Please design the upright behind the meeting doors of an outdoor switchgear cabinet. We need 800 a year, two per cabinet. It steadies the front edge of a 3 mm steel partition, which is welded to its back at x = 0.

Heights are from the cabinet base. It stands on the sill's foot at 3 mm. The sill's upstand laps its front from 34 to 65, and the header does so from 1,069. The header's flange lies above at 1,110.

A keeper strip, from x = 1.5 to 7.9, is bolted to the partition. Its three hooks must reach forward through the upright at heights 150, 550 and 950, each from 12 below to 16 above. The strip is fed in 16 low, then raised, and needs 3 of upward adjustment. At x = 0, height 860, a door plunger with a 6 mm flat nose presses on the front with 30 N. Partition, sill and header are mild steel and are welded to it; the shell is powder coated afterwards.

The piece must be weldable to mild steel, stay straight over 1.1 m and give a flat front to the plunger. A channel folded from 3.04 mm S235 does this: an 84 mm web to the front, with flanges 26 mm deep behind it that stiffen the strip. Laser cutting makes the windows in the same blank, and two bends finish it.

It runs from 3 to 1,100 mm, so it stands on the sill's foot, laps 31 mm behind the header and stays clear of the header's flange.

Each window is 8.35 mm wide, which leaves 1 mm on either side of the 6.35 mm keeper. Its height is 48 mm: 28 for the hook, 16 for feeding it in low, 3 for setting and 1 spare. The web is whole at 860 mm, where the plunger lands.

CAD program (build123d, mm):

```python
"""Mullion."""

from math import atan2, cos, degrees, radians, sin
from build123d import *

T = 3.04  # 11 gauge; bent at an inner radius of one thickness
BAR = 6.35
MULLION_W, MULLION_D, MULLION_TOP = 84, 26, 1100
KEEPER_Z = (150, 550, 950)
KEEPER_RISE = 16
KEEPER_LOW = -12
KEEPER_X = (T + BAR) / 2
KEEPER_SETTING = 3


def polar(radius, angle, about=(0, 0)):
    return (about[0] + radius * cos(radians(angle)), about[1] + radius * sin(radians(angle)))


CUT = Mode.SUBTRACT
PLANES = {"X": (Plane.YZ, (1, 0, 0)), "Y": (Plane.XZ, (0, 1, 0)), "Z": (Plane.XY, (0, 0, 1))}


def outline(*corners):
    """A polygon of corners (u, v), or (u, v, radius) where they are rounded."""
    with BuildSketch() as shape:
        Polygon(*[corner[:2] for corner in corners], align=None)
        for u, v, radius in (corner for corner in corners if len(corner) == 3):
            fillet(shape.vertices().sort_by_distance((u, v, 0))[0], radius)
    return shape.sketch


def rect(u0, u1, v0, v1, radius=0):
    with BuildSketch() as shape:
        with Locations(((u0 + u1) / 2, (v0 + v1) / 2)):
            Rectangle(abs(u1 - u0), abs(v1 - v0))
        if radius:
            fillet(shape.vertices(), radius)
    return shape.sketch


def folded(points, t=T, r=None):
    """The section of a sheet that lies to the left of a line of points, bent at the inner radius r, or at a point's own."""
    headings = [degrees(atan2(b[1] - a[1], b[0] - a[0])) for a, b in zip(points, points[1:])]
    near, far = [points[0]], [polar(t, headings[0] + 90, points[0])]
    for (u, v, *own), before, after in zip(points[1:], headings, headings[1:]):
        turn, inner = (after - before + 180) % 360 - 180, own[0] if own else r or t
        near.append((u, v, inner + t if turn > 0 else inner))
        far.append((*polar(t / cos(radians(turn / 2)), before + 90 + turn / 2, (u, v)), inner if turn > 0 else inner + t))
    return outline(*near, points[-1], polar(t, headings[-1] + 90, points[-1]), *reversed(far))


def channel(width, depth, t):
    """A channel's section: the web's outer face on u = 0, the flanges toward +u."""
    return folded([(depth, width / 2), (0, width / 2), (0, -width / 2), (depth, -width / 2)], t)


def prism(sketch, axis, start, end, mode=Mode.ADD):
    """Extrudes a sketch along an axis. Its u and v are y and z for "X", x and z for "Y", x and y for "Z"."""
    plane, way = PLANES[axis]
    extrude(Pos(Vector(way) * start) * (plane * sketch), end - start, dir=way, mode=mode)


with BuildPart() as mullion:
    prism(Rot(0, 0, 90) * channel(MULLION_W, MULLION_D, T), "Z", T, MULLION_TOP)
    for z in KEEPER_Z:
        prism(rect(KEEPER_X - BAR / 2 - 1, KEEPER_X + BAR / 2 + 1, z + KEEPER_LOW - KEEPER_RISE - 1, z + KEEPER_RISE + KEEPER_SETTING, 1), "Y", 0, T, CUT)

result = mullion.part
```
